- This frame surrounds the oil-level window of a hand-lever lubrication pump and clamps lens and gasket oil-tight against the tank.
- Datum: the window's centre on the tank's flat front wall, long axis upright.
- Lens: an oval on two centres 33 mm apart. Its flange is 18.6 mm wide and 1.5 mm thick; its raised part is 15 mm wide and ends 4.5 mm above the flange's underside.
- The gasket under the flange is 3 mm thick, lies 1.2 mm deep in the wall and must be squeezed to 2.3 mm.
- Tapped M2.5 holes in the wall: ±13.5 mm along, ±12.5 mm across, 5.6 mm of thread. Screws are 8 mm long, heads 5 mm across and 2.1 mm high.
- A rating plate begins 32.7 mm below the centre.
- Coolant splash, chips, oily hands, 5 to 40 °C.
- 10,000 a year.

The frame has to set the gasket's squeeze, whoever tightens the screws. It therefore lands on the wall, and its recess for the lens flange is 2.3 − 1.2 + 1.5 = 2.6 mm deep. Once it touches, more torque cannot crush the gasket further.

At 10,000 a year I injection mould it in ABS. The opening widens toward the front and everything else is open to the front or back, so a plain two-part mould releases it.

The frame is 65 x 32 mm and 5.5 mm high. A solid rim would be 6.2 mm wide beside the recess and would sink as it cools. A groove from behind leaves 2.2 mm walls there. It stops at the four screws, where solid material carries the clamping force straight to the wall.

Counterbores 2.3 mm deep sink the 2.1 mm heads and leave 3.2 mm under them, so 4.8 mm of each screw enters the tank.

The part in CadQuery (millimetres):

```python
"""Bezel, laid flat: the origin is the window's centre on the wall, X runs along the upright long axis, Z points out of the wall."""

import cadquery as cq

TAPER = 1
DRAFT = 2
M25_CLEAR = 2.9
WINDOW_RUN = 33
WINDOW_SCREWS_X, WINDOW_SCREWS_Y = 27, 25
BEZEL_W, BEZEL_H, BEZEL_WALL, BEZEL_CBORE, BEZEL_CBORE_H = 32, 5.5, 2.2, 5.4, 2.3
LENS_W = 15
LENS_FLANGE_W = 18.6
LENS_T = 1.5
LENS_PLAY = 0.5
WINDOW_GASKET_SET = 2.3
WINDOW_RECESS = 1.2
WINDOW_SCREWS = [(x * WINDOW_SCREWS_X / 2, y * WINDOW_SCREWS_Y / 2) for x in (-1, 1) for y in (-1, 1)]
LENS_AT = WINDOW_GASKET_SET - WINDOW_RECESS


def oval(width, z=0):
    return cq.Workplane("XY", origin=(0, 0, z)).slot2D(WINDOW_RUN + width, width)


recess = LENS_FLANGE_W + 2 * LENS_PLAY
bezel = (
    oval(BEZEL_W)
    .extrude(BEZEL_H, taper=TAPER)
    .cut(oval(LENS_W + 2 * LENS_PLAY, BEZEL_H).extrude(-BEZEL_H, taper=3))
    .edges(">Z")
    .fillet(0.5)
    .cut(oval(recess).extrude(LENS_AT + LENS_T, taper=DRAFT))
)

# cored from behind (the wall side) between the screws
core = (
    cq.Sketch()
    .slot(WINDOW_RUN, BEZEL_W - 2 * BEZEL_WALL)
    .slot(WINDOW_RUN, recess + 2 * BEZEL_WALL, mode="s")
    .push(WINDOW_SCREWS)
    .rect(BEZEL_CBORE + BEZEL_WALL + 1, BEZEL_W / 4, mode="s")
    .reset()
)
bezel = bezel.cut(cq.Workplane("XY").placeSketch(core).extrude(BEZEL_H - BEZEL_WALL, taper=TAPER))

result = (
    bezel.faces(">Z")
    .workplane(origin=(0, 0, BEZEL_H))
    .pushPoints(WINDOW_SCREWS)
    .cboreHole(M25_CLEAR, BEZEL_CBORE, BEZEL_CBORE_H)
)
```
